- Connects a vertical slide to the bar that carries four glue valves, reaching round a cover that stands between them.
- Datum: rear face of the bar, x from the middle, z from the lower edge of the slide's arms.
- Bar: three M5 x 20 screws from the front at x 0 and ±36, z 18, with 10.5 of screw beyond the bar. Locating pins, 4 mm, at x ±48, z 18.
- Slide: two flat faces 70 behind the datum, x 47 to 57 on each side. M5 x 20 from behind at x ±52, z 7 and 21, with 10 beyond the slide. Pins at x ±52, z 14.
- Cover: 90 wide, its front 15 behind the datum. The yoke moves up and down along it.
- Load: 8 kg, hanging up to 120 ahead of the slide; droop under 0.05.
- Build: 60 a year.

The cover blocks the straight way from slide to bar, so the yoke is a U. Two arms, 94 mm apart inside, pass the 90 mm cover with 2 mm on each side. The 12 mm web stays 3 mm in front of it.

The arms are 10 wide and 30 high, standing on edge to the load. Even if they reached the full 120 mm, 79 N would lower the end by 79 x 120³ / (3 x 69,000 x 45,000) = 0.015 mm.

The web's thickness comes from the bar screws: 10.5 mm of M5 stays inside it. The arms have M5 threads 11.5 deep in their ends.

Four pins are pressed into the yoke, two towards the slide and two towards the bar. They line the bar up with the slide, so at this joint the fitter only tightens screws. The U is milled from 6061-T6 with 7 mm inner corners, its threads and pin holes are made in a jig, and it is left bare.

CAD program (OpenSCAD, mm):

```openscad
// Bar yoke.

$fn = 96;
eps = 0.01;

// M5 thread
PITCH = 0.8;
CORE = 4.2;
PIN_TIGHT = 3.98;
PIN_IN = 7;
SEAT_DEPTH = 1;
BLOCK_H = 16;
BLOCK_TOP = BLOCK_H - SEAT_DEPTH;
BEAM_BED = 229;
ARM_TOP = 37;
HEAD_BACK = BEAM_BED - ARM_TOP;
Z_PLATE_T = 12;
Z_BED = HEAD_BACK - Z_PLATE_T;
SLIDE_T = 10;
SLIDE_BACK = Z_BED - BLOCK_TOP;
YOKE_W = 114;
YOKE_T = 10;
YOKE_WEB = 12;
YOKE_Z = 310;
YOKE_H = 30;
YOKE_SCREWS = [7, 21];
YOKE_ARM_X = (YOKE_W - YOKE_T) / 2;
YOKE_PIN_Z = 14;
BAR_PIN_X = 48;
BAR_T = 15;
BAR_Y = 70;
BAR_Z = 328;
BAR_SCREWS = [-36, 0, 36];
// Turns about x that point a hole along -y or +y
FRONT = 90;
BACK = -90;
SIDES = [-1, 1];

module drilled(points, way, d, depth) {
    for (p = points)
        translate(p)
            rotate([way, 0, 0])
                translate([0, 0, -eps])
                    cylinder(d = d, h = depth + eps);
}

// Blind threads, drilled three pitches deeper.
module tapped(points, way, size, depth) {
    drilled(points, way, size, depth);
    drilled(points, way, CORE, depth + 3 * PITCH);
}

module pin_holes(points, way) {
    drilled(points, way, PIN_TIGHT, PIN_IN + 1.5);
}

module outline(depth, radius) {
    offset(r = -radius)
        offset(delta = radius)
            difference() {
                translate([-YOKE_W / 2, 0])
                    square([YOKE_W, depth]);
                translate([-YOKE_W / 2 + YOKE_T, YOKE_WEB])
                    square([YOKE_W - 2 * YOKE_T, depth]);
            }
}

depth = SLIDE_BACK - SLIDE_T - BAR_Y - BAR_T;

difference() {
    linear_extrude(YOKE_H)
        outline(depth, 7);
    drilled([for (x = BAR_SCREWS) [x, 0, BAR_Z - YOKE_Z]], BACK, 5, YOKE_WEB + eps);
    tapped([for (s = SIDES, z = YOKE_SCREWS) [s * YOKE_ARM_X, depth, z]], FRONT, 5, 11.5);
    pin_holes([for (s = SIDES) [s * YOKE_ARM_X, depth, YOKE_PIN_Z]], FRONT);
    pin_holes([for (s = SIDES) [s * BAR_PIN_X, 0, BAR_Z - YOKE_Z]], BACK);
}
```
